A robot's tilting wrist body is carried by a reducer on one side. On the other it needs a hollow journal for a ball bearing, with the last motor's leads running through it.

Datum is the body's machined side face. The body is aluminium, with a 62 mm bore 7 mm deep that ends on a shoulder of 58 mm bore. The bearing is 60 x 78 x 10 mm, its inner ring reaching out to about 65.5 mm. Its near side should lie 5.3 mm from the datum. The journal goes in through the bearing's 78 mm housing bore, with the body already in its fork, and the bearing follows it. Leave at least 50 mm clear for the leads. The load is about 800 N across the axis, with the body turning to and fro by 115 degrees. The wrist may reach 70 °C. 400 a year.

Nothing can be screwed in from inside the fork, so the journal is a stepped sleeve that is pressed into the body. It is turned from hollow 42CrMo4 bar, and both seats are ground in one chucking so that they run true to each other.

The shank is 62.09 mm in a 62 mm bore. Aluminium grows more than steel: over 50 degrees the fit loses about 11 × 10⁻⁶ × 50 × 62 = 0.03 mm, so 0.06 mm still grips at 70 °C.

A 65 mm collar, 5.3 mm thick, stops against the body's face and sets the bearing's place. The shank is 6.5 mm long in a bore 7 mm deep, which leaves 0.5 mm before the shoulder. With a 7 mm shank, its end could meet the shoulder first and hold the collar off the face. The collar passes the 78 mm housing bore, and touches only the bearing's inner ring. The journal is 60.01 mm and 10 mm long, as wide as the bearing. A 52 mm bore runs right through, with its edges broken by 0.8 mm for the leads. That leaves a 4 mm wall under the bearing, ample for 800 N.

The part in CadQuery (millimetres):

```python
"""Trunnion. Pressed into the tilt body; the J6 leads pass through it"""

import cadquery as cq

TILT_BEARING = (60, 78, 10)  # 6812
FLOAT = 0.3  # the reducer locates the tilt body, so the far bearing slides this much each way
TRUNNION_FIT, TRUNNION_COLLAR = 62, 5 + FLOAT
TRUNNION_SHANK, TRUNNION_JOURNAL, TRUNNION_END = TRUNNION_FIT + 0.09, TILT_BEARING[0] + 0.01, TRUNNION_COLLAR + TILT_BEARING[2]  # both ground; 0.06 is left at 70 C

# The shank ends 0.5 short of the shoulder in its 7 deep bore, so that the collar meets the body's face
trunnion = (
    cq.Workplane("XY")
    .circle(TRUNNION_SHANK / 2).extrude(-6.5)
    .union(cq.Workplane("XY").circle(65 / 2).extrude(TRUNNION_COLLAR))
    .union(cq.Workplane("XY").circle(TRUNNION_JOURNAL / 2).extrude(TRUNNION_END))
    .faces(">Z").workplane().hole(52)
    .faces("<Z or >Z").edges().chamfer(0.8)
)

result = trunnion
```
